A valve positioner weighs a small air pressure against a spring. This part turns the pressure into force on a piston and seals the air in.

- Pressure: 0.2 to 1.0 bar, clean air, from one side only.
- Effective area: 490 mm² within 5%, steady over the travel.
- The piston is 20 mm across and 2.5 mm thick, and lies on the side away from the pressure. It moves up to 0.7 mm each way and tilts by up to 3°.
- The room round the piston is 30 mm across and 4.3 mm deep. The pressure room opposite is also 30 mm across.
- The rim is held under a flat plate, in a seat 34.5 mm across and 0.65 mm deep.
- It must add next to no stiffness or friction.
- 1,000 a year.

A flat sheet would have to stretch, which adds stiffness and changes the area. So the rubber gets a rolling fold between piston and wall. The fold's middle lies at a radius of 12.5 mm, and π × 12.5² = 491 mm².

It rises 2.9 mm on the piston's side, so the pressure keeps it inflated, and it stays within the 4.3 mm room. Its crown is rounded, and the 0.7 mm of travel only rolls it.

Moulded NBR, 0.8 mm thick throughout, suits the air. At 1 bar the fold's wall carries about 0.1 × 2.05 / 0.8 = 0.26 MPa, so it needs no fabric. The halves of the compression mould part along the middle of the rubber.

The rim is 34 mm across and as thick as the rest. In the 0.65 mm seat it is squeezed by 19%, and needs no bead to seal.

The part in CadQuery (millimetres):

```python
"""Pilot diaphragm."""

import cadquery as cq

PILOT_R = 15
PISTON_R = 10
PILOT_RIM_R = 17
PILOT_T = 0.8

# middle of the rubber
INNER_R = PISTON_R + 0.45
OUTER_R = PILOT_R - 0.45
ROLL_H = 2.9
FOOT_BEND = 0.6
ROLL_BEND = 2

t = PILOT_T / 2
foot_in, foot_out = FOOT_BEND - t, FOOT_BEND + t
roll_in, roll_out = ROLL_BEND - t, ROLL_BEND + t

result = (
    cq.Workplane("XZ")
    # upper side, from the axis to the rim
    .moveTo(0, t)
    .lineTo(INNER_R - FOOT_BEND, t)
    .tangentArcPoint((foot_in, foot_in))
    .lineTo(INNER_R - t, ROLL_H - ROLL_BEND)
    .tangentArcPoint((roll_out, roll_out))
    .lineTo(OUTER_R - ROLL_BEND, ROLL_H + t)
    .tangentArcPoint((roll_out, -roll_out))
    .lineTo(OUTER_R + t, FOOT_BEND)
    .tangentArcPoint((foot_in, -foot_in))
    .lineTo(PILOT_RIM_R, t)
    # lower side, back to the axis
    .lineTo(PILOT_RIM_R, -t)
    .lineTo(OUTER_R + FOOT_BEND, -t)
    .tangentArcPoint((-foot_out, foot_out))
    .lineTo(OUTER_R - t, ROLL_H - ROLL_BEND)
    .tangentArcPoint((-roll_in, roll_in))
    .lineTo(INNER_R + ROLL_BEND, ROLL_H - t)
    .tangentArcPoint((-roll_in, -roll_in))
    .lineTo(INNER_R + t, FOOT_BEND)
    .tangentArcPoint((-foot_out, -foot_out))
    .lineTo(0, -t)
    .close()
    .revolve(360, (0, 0, 0), (0, 1, 0))
)
```
